Rear end of a stepper motor, IP65, 20,000 a year. It holds the rear bearing central in the stator (air gap 0.065 mm) and houses encoder and connectors. z runs rearward from the stator's face; x points to the connectors.

- Stator: 56.4 mm square, bore 35 JS5. M3 tie screws enter 7.2 mm at (25.4, -15.8), repeated every 90 degrees, 1.5 kN each.
- Bearing: 22 x 7 mm from z = 1, 14 N across the shaft and 15 N of thrust rearward; behind it a 21 x 0.5 mm shim and 18.6 mm wave washers, worked at 1.6 mm. Stop the shim after 0.2 mm. The shaft, 6.9 mm, runs on through the wall to the encoder.
- Winding: an octagon of 25.3 mm apothem with a 36.6 mm bore; its wire ends reach z = 9.3. A header, 11 x 4.4 mm at y = -21.5, reaches z = 18.6.
- Encoder board: z = 17.5, centre hole 11.5 mm, M2.5 screws at (-14.7, ±10.5).
- Connectors: z = 21.5, y = ±11.4, inserted from inside; 14 mm shank with an O-ring, 16 mm flange with a flat 7.3 mm from the axis, 2.75 mm grip, 18 mm nut outside. One M3 earth screw.
- Cover: z = 32, M3 screws at (±24, ±24), 1.5 mm sponge gasket, pressed by a 0.5 mm tongue on the cover.

Two rooms back to back, with a wall between them, suit a die casting in A380: one core forms the winding's side, the other the encoder bay. The wall lies between z = 10.5 and 13. A window of 12.2 x 5.8 mm lets the header through.

On the stator's side, a 34.995 mm spigot centres the housing in the bore. The 22.007 mm bearing seat lets the outer ring slide. It ends in a shoulder at z = 8.7 that stops the shim after 0.2 mm. Behind it a 19 mm bore, to z = 10.1, gives the washers their 1.6 mm.

Bosses rise to z = 17.5 for the encoder board, and an 11.3 mm pilot centres it. A third boss takes an earth screw.

Each port is 14.1 mm, with a recess inside whose flat keeps the connector from turning. Tie threads are blind, 10 mm deep, so no water follows them. The gasket's recess is 1.5 mm deep and passes inside the cover screws. The cover seats on metal, and its tongue squeezes the gasket to 1 mm.

The part in FreeCAD (millimetres):

```python
"""Rear housing."""

import math
import FreeCAD as App
import Part
from FreeCAD import Vector

FRAME = 56.4
CORNER_R = 3
CHANNEL_AT = 19  # the corner channels begin this far from the middle planes
CHANNEL_R = 4.6
CHANNEL_EDGE_R = 1.5
STOCK = 0.4  # left on the castings where they are machined
CAST_R = 0.8  # inside corners of the castings
TIE_OUT, TIE_SIDE = 25.4, 15.8
ROOM = 25.9  # apothem of the octagon at the joint face
ROOM_R = 2
ROOM_DRAFT = 2
SPIGOT_D = 34.995  # a transition fit in the stator bore, so that the rotor's magnets can't draw the housing aside
SPIGOT_L = 1.5
SPIGOT_RELIEF = 0.25
HUB_DRAFT = 1.5
HUB_MOUTH_D = 30
LEAD_IN = 0.3
BEARING_D = 22
BEARING_W = 7
SEAT_D = 22.007
SHIM_T = 0.5
WAVE_BORE = 19
WAVE_ROOM = 1.6  # free, the pair is 2.15 high: 31 N, twice the rated thrust
STOP_GAP = 0.2  # a harder push lays that shim on the seat's shoulder, with each washer at 21 of its 25 N and the encoder's disc still free
POLES = 8
HOUSING_L = 32
HOUSING_DRAFT = 0.5
HOUSING_PARTING = 8
CHANNEL_END = 5
PORT_Z = 21.5
PORT_SPACING = 22.8
PORT_SEAT = 27.75  # spot face for the connectors' nuts
PORT_SEAT_D = 18.4
PORT_D, PORT_WALL = 14.1, 2.75
PORT_KEY_PLAY, PORT_KEY_R, PORT_KEY_L = 0.1, 4, 2.5  # the recess inside each port, whose flat keeps the connector from turning
REAR_BEARING_AT = 1
REAR_SHIM_AT = REAR_BEARING_AT + BEARING_W
STOP_AT = REAR_SHIM_AT + SHIM_T + STOP_GAP
REAR_SEAT_END = REAR_SHIM_AT + SHIM_T + WAVE_ROOM
REAR_FLOOR = 10.5
WALL_BACK = 13
BAY = 24.9  # half width of the encoder bay at its mouth
BAY_PORT_SIDE = 24
BAY_DRAFT = 1.5
BOSS_TOP = 17.5
BOSS_D = 6
CENTRE_BOSS_D, CENTRE_HOLE_D = 12.8, 8.6
BOARD_PILOT_D, BOARD_PILOT_H = 11.3, 1.4
WINDOW_L, WINDOW_W, WINDOW_AT = 12.2, 5.8, 21.3
EARTH_AT = (-12, -19)
TIE_THREAD_L, COVER_THREAD_L, READER_THREAD_L = 10, 7, 4.9
COVER_SCREW_AT = 24
CORNER_BOSS_R = 3.8
CORNER_CORE_AT, CORNER_CORE_L, CORNER_CORE_W, CORNER_CORE_END = 27.9, 8, 2.2, 8.5  # slots that lighten the corners
RECESS, RECESS_DEPTH, RECESS_R, SCREW_LAND_R = 27, 1.5, 2, 2.3
READER_SCREWS = [(-14.7, -10.5), (-14.7, 10.5)]
SHELL_FLANGE_D = 16
SHELL_FLAT = 7.3
ORIGIN, Y, Z = Vector(0, 0, 0), Vector(0, 1, 0), Vector(0, 0, 1)


def tan(degrees):
    return math.tan(math.radians(degrees))


def turned(point, degrees):
    c, s = math.cos(math.radians(degrees)), math.sin(math.radians(degrees))
    return point[0] * c - point[1] * s, point[0] * s + point[1] * c


def four(point):
    return [turned(point, 90 * k) for k in range(4)]


TIE_SCREWS = four((TIE_OUT, -TIE_SIDE))
COVER_SCREWS = four((COVER_SCREW_AT, COVER_SCREW_AT))
PORTS = (-PORT_SPACING / 2, PORT_SPACING / 2)  # motor, encoder


def revolved(points):
    """A solid from its half section (radius, z), revolved about z."""
    corners = [Vector(r, 0, z) for r, z in points]
    return Part.Face(Part.makePolygon(corners + corners[:1])).revolve(ORIGIN, Z, 360)


def octagon(apothem, corner):
    """Corners (x, y, radius) of an octagon with a flat on each axis."""
    reach = apothem / math.cos(math.pi / POLES)
    return [(*turned((reach, 0), (k + 0.5) * 360 / POLES), corner) for k in range(POLES)]


def rectangle(length, width, radius, y=0):
    a, b = length / 2, width / 2
    return [(a, y + b, radius), (-a, y + b, radius), (-a, y - b, radius), (a, y - b, radius)]


def rounded(corners, z=0, inset=0):
    """A wire from anticlockwise corners (x, y, radius), or a line set in from it."""
    points = [Vector(x, y, z) for x, y, _ in corners]
    arcs = []
    for k, point in enumerate(points):
        before = (point - points[k - 1]).normalize()
        after = (points[(k + 1) % len(points)] - point).normalize()
        inward = (after - before).normalize()
        half_cos = math.sqrt((1 + before.dot(after)) / 2)
        half_tan = math.sqrt(1 - half_cos ** 2) / half_cos
        step = math.copysign(1, before.cross(after).z) * inset
        radius = corners[k][2] - step
        tip = point + inward * (step / half_cos)
        arcs.append((tip - before * (radius * half_tan),
                     tip + inward * (radius / half_cos - radius),
                     tip + after * (radius * half_tan)))
    edges = []
    for k, arc in enumerate(arcs):
        edges.append(Part.LineSegment(arcs[k - 1][2], arc[0]).toShape())
        edges.append(Part.Arc(*arc).toShape())
    return Part.Wire(edges)


def drafted(corners, start, end, draft):
    """A solid from z = start to z = end, narrowing by the draft angle."""
    return Part.makeLoft([rounded(corners, start), rounded(corners, end, abs(end - start) * tan(draft))], True, True)


def edges_at(shape, z):
    return [e for e in shape.Edges if abs(e.CenterOfMass.z - z) < 0.01]


def hub(root, tip, seat_end):
    """The housing's bearing hub as cast, with a cored seat; it stands from z = root to z = tip."""
    way = math.copysign(1, tip - root)
    outside, cored = SPIGOT_D / 2 + STOCK, BEARING_D / 2 - STOCK
    cone_end = tip - way * SPIGOT_L
    return [(outside + abs(tip - root) * tan(HUB_DRAFT), root), (outside, tip), (HUB_MOUTH_D / 2, tip),
            (cored, cone_end), (cored - abs(cone_end - seat_end) * tan(HUB_DRAFT), seat_end)]


def coil_room(mouth, floor, tip, seat_end):
    """What the die cores out of the housing on the stator's side: the room for the end turns, and the bearing seat."""
    profile = hub(floor, tip, seat_end)
    room = drafted(octagon(ROOM, ROOM_R), mouth, floor, ROOM_DRAFT)
    room = room.cut(revolved([(0, floor), *profile[:2], (0, tip)]))
    room = room.makeFillet(CAST_R, edges_at(room, floor))
    seat = revolved([(0, tip), *profile[2:], (0, seat_end)])
    seat = seat.makeFillet(CAST_R, edges_at(seat, seat_end))
    return room.fuse(seat)


def spigot_cut(face, way):
    """What the lathe takes off the housing's joint face and spigot; the spigot points along way. A film of sealant closes the joint."""
    r, tip = SPIGOT_D / 2, face + way * SPIGOT_L
    relief, reach = face - way * SPIGOT_RELIEF, r + 2
    return revolved([(r, relief), (reach, relief), (reach, face), (FRAME, face), (FRAME, tip + way), (0, tip + way), (0, tip), (r - LEAD_IN, tip), (r, tip - way * LEAD_IN)])


def seat_cut(face, way, floor):
    """The bored bearing seat with its lead-in."""
    r = SEAT_D / 2
    return revolved([(0, floor), (r, floor), (r, face - way * LEAD_IN), (r + 2 + LEAD_IN, face + way * 2), (0, face + way * 2)])


def bay_corners(boss_r, inner_r):
    """The mouth of the encoder bay, round the four screw bosses, as (x, y, radius)."""
    b = COVER_SCREW_AT - boss_r
    corners = []
    for k, (near, far) in enumerate(((BAY_PORT_SIDE, BAY), (BAY, BAY), (BAY, BAY), (BAY, BAY_PORT_SIDE))):
        corners += [(*turned(p, 90 * k), r) for p, r in (((near, b), inner_r), ((b, b), min(near, far, b + boss_r + inner_r) - b - inner_r - 0.1), ((b, far), inner_r))]
    return corners


def channel_tool():
    """One corner channel with its ball-shaped end."""
    tool = Part.makeBox(20, 20, 20, Vector(CHANNEL_AT, CHANNEL_AT, CHANNEL_END - 20))
    corner = Vector(CHANNEL_AT, CHANNEL_AT, CHANNEL_END)
    return tool.makeFillet(CHANNEL_R, [e for e in tool.Edges if any(v.Point.distanceToPoint(corner) < 0.01 for v in e.Vertexes)])


def rear_blank():
    """The outside of the rear housing as cast."""
    waist = rectangle(FRAME, FRAME, CORNER_R)
    blank = drafted(waist, HOUSING_PARTING, -STOCK, HOUSING_DRAFT)
    channel = channel_tool()
    for k in range(4):
        blank = blank.cut(channel.rotated(ORIGIN, Z, 90 * k))
    # the channels' edges on the outside of the housing
    rims = [e for e in blank.Edges
            if -STOCK + 0.01 < e.CenterOfMass.z < CHANNEL_END + 0.01
            and all(max(abs(v.X), abs(v.Y)) > FRAME / 2 - 0.2 for v in e.Vertexes)]
    blank = blank.makeFillet(CHANNEL_EDGE_R, rims)
    return blank.fuse(drafted(waist, HOUSING_PARTING, HOUSING_L + STOCK, HOUSING_DRAFT)).removeSplitter()


def corner_slot(z, inset=0):
    r, a = CORNER_CORE_W / 2 - inset, (CORNER_CORE_L - CORNER_CORE_W) / 2
    inner, middle, outer = CORNER_CORE_AT - r, CORNER_CORE_AT, CORNER_CORE_AT + r
    return Part.Wire([
        Part.LineSegment(Vector(outer, -a, z), Vector(outer, a, z)).toShape(),
        Part.Arc(Vector(outer, a, z), Vector(middle, a + r, z), Vector(inner, a, z)).toShape(),
        Part.LineSegment(Vector(inner, a, z), Vector(inner, -a, z)).toShape(),
        Part.Arc(Vector(inner, -a, z), Vector(middle, -a - r, z), Vector(outer, -a, z)).toShape(),
    ])


def bay_core():
    """What the die cores out from the rear: the encoder bay round its bosses, the shaft's way and the header's window."""
    mouth, top = HOUSING_L + STOCK, BOSS_TOP + STOCK
    core = drafted(bay_corners(CORNER_BOSS_R, 1.5), mouth, WALL_BACK, BAY_DRAFT)
    for x, y in (*READER_SCREWS, EARTH_AT):
        core = core.cut(Part.makeCone(BOSS_D / 2 + 0.2, BOSS_D / 2, top - WALL_BACK, Vector(x, y, WALL_BACK)))
    core = core.cut(Part.makeCone(CENTRE_BOSS_D / 2 + 0.2, CENTRE_BOSS_D / 2, BOSS_TOP + BOARD_PILOT_H - WALL_BACK, Vector(0, 0, WALL_BACK)))
    core = core.makeFillet(CAST_R, edges_at(core, WALL_BACK))
    core = core.fuse(Part.makeCone(CENTRE_HOLE_D / 2 - 0.3, CENTRE_HOLE_D / 2 + 0.2, BOSS_TOP + BOARD_PILOT_H - REAR_SEAT_END + STOCK, Vector(0, 0, REAR_SEAT_END - STOCK)))
    window = rectangle(WINDOW_L, WINDOW_W, 0.6, -WINDOW_AT)
    core = core.fuse(drafted(window, REAR_FLOOR - CAST_R, WALL_BACK + CAST_R, -ROOM_DRAFT))
    slot_top = WALL_BACK + CAST_R
    slot = Part.makeLoft([corner_slot(slot_top), corner_slot(CORNER_CORE_END, (slot_top - CORNER_CORE_END) * tan(ROOM_DRAFT))], True, True)
    for k in range(4):
        core = core.fuse(slot.rotated(ORIGIN, Z, 45 + 90 * k))
    return core.removeSplitter()


def rear_room():
    room = coil_room(-STOCK, REAR_FLOOR, -SPIGOT_L, STOP_AT - STOCK)
    wave = Part.makeCone(WAVE_BORE / 2 - STOCK, WAVE_BORE / 2 - STOCK - 0.2, REAR_SEAT_END - STOP_AT, Vector(0, 0, STOP_AT - STOCK))
    return room.fuse(wave).removeSplitter()


def rear_casting():
    tip = -SPIGOT_L
    housing = rear_blank()
    housing = housing.fuse(revolved([(0, REAR_FLOOR), *hub(REAR_FLOOR, tip, 0)[:2], (0, tip)])).removeSplitter()
    return housing.cut(rear_room()).cut(bay_core()).removeSplitter()


def tapped(d, pitch, length):
    """A blind tapped hole down from z = 0: the thread, three more half pitches of drilled hole, and the drill's point."""
    core, drilled = (d - pitch) / 2, length + 1.5 * pitch
    return revolved([(0, 0), (d / 2, 0), (d / 2, -length), (core, -length), (core, -drilled), (0, -drilled - core / tan(70))])


def recess_corners():
    """The outline of the gasket's recess, which passes inside the four screws."""
    side, land = RECESS, COVER_SCREW_AT - SCREW_LAND_R
    quarter = [((side, land), RECESS_R), ((land, land), min(SCREW_LAND_R, side - land - RECESS_R - 0.2)), ((land, side), RECESS_R)]
    return [(*turned(p, 90 * k), r) for k in range(4) for p, r in quarter]


def port_cut():
    """A port along z, from its seat: the spot face, the bore with its lead-in for the O-ring, and the keyed recess behind it."""
    bore, round_, flat = PORT_D / 2, SHELL_FLANGE_D / 2 + 2 * PORT_KEY_PLAY, SHELL_FLAT + PORT_KEY_PLAY
    z = -PORT_WALL
    x, y = flat - PORT_KEY_R, round_ - PORT_KEY_R  # centres of the key's corners
    d = PORT_KEY_R * math.sqrt(0.5)
    recess = Part.Wire([
        Part.LineSegment(Vector(0, -round_, z), Vector(x, -round_, z)).toShape(),
        Part.Arc(Vector(x, -round_, z), Vector(x + d, -y - d, z), Vector(flat, -y, z)).toShape(),
        Part.LineSegment(Vector(flat, -y, z), Vector(flat, y, z)).toShape(),
        Part.Arc(Vector(flat, y, z), Vector(x + d, y + d, z), Vector(x, round_, z)).toShape(),
        Part.LineSegment(Vector(x, round_, z), Vector(0, round_, z)).toShape(),
        Part.Arc(Vector(0, round_, z), Vector(-round_, 0, z), Vector(0, -round_, z)).toShape(),
    ])
    port = Part.Face(recess).extrude(Vector(0, 0, -PORT_KEY_L))
    return port.fuse(revolved([(0, 1), (PORT_SEAT_D / 2, 1), (PORT_SEAT_D / 2, 0), (bore, 0), (bore, LEAD_IN - PORT_WALL), (bore + LEAD_IN, -PORT_WALL), (0, -PORT_WALL)])).removeSplitter()


housing = rear_casting()
housing = housing.cut(spigot_cut(0, -1))
housing = housing.cut(seat_cut(0, -1, STOP_AT))
housing = housing.cut(Part.makeCylinder(WAVE_BORE / 2, REAR_SEAT_END - STOP_AT, Vector(0, 0, STOP_AT)))
tie_hole = tapped(3, 0.5, TIE_THREAD_L).rotated(ORIGIN, Vector(1, 0, 0), 180)
for x, y in TIE_SCREWS:
    housing = housing.cut(tie_hole.translated(Vector(x, y, 0)))
# the cover's face with the gasket's recess, and the seat and pilot of the encoder board
housing = housing.cut(Part.makeBox(FRAME + 2, FRAME + 2, 2, Vector(-FRAME / 2 - 1, -FRAME / 2 - 1, HOUSING_L)))
housing = housing.cut(Part.Face(rounded(recess_corners(), HOUSING_L)).extrude(Vector(0, 0, -RECESS_DEPTH)))
pilot, top = BOARD_PILOT_D / 2, BOSS_TOP + BOARD_PILOT_H
housing = housing.cut(revolved([(pilot, BOSS_TOP), (CENTRE_BOSS_D / 2 + 1, BOSS_TOP), (CENTRE_BOSS_D / 2 + 1, top), (pilot - LEAD_IN, top), (pilot, top - LEAD_IN)]))
for x, y in (*READER_SCREWS, EARTH_AT):
    housing = housing.cut(Part.makeCylinder(BOSS_D / 2 + 0.5, 1, Vector(x, y, BOSS_TOP)))
for x, y in READER_SCREWS:
    housing = housing.cut(tapped(2.5, 0.45, READER_THREAD_L).translated(Vector(x, y, BOSS_TOP)))
housing = housing.cut(Part.makeCylinder(3 / 2, BOSS_TOP - REAR_FLOOR + 1, Vector(*EARTH_AT, BOSS_TOP), Vector(0, 0, -1)))
for x, y in COVER_SCREWS:
    housing = housing.cut(tapped(3, 0.5, COVER_THREAD_L).translated(Vector(x, y, HOUSING_L)))
port = port_cut().rotated(ORIGIN, Y, 90)
for y in PORTS:
    housing = housing.cut(port.translated(Vector(PORT_SEAT, y, PORT_Z)))

result = housing.removeSplitter()
Part.show(result)
```
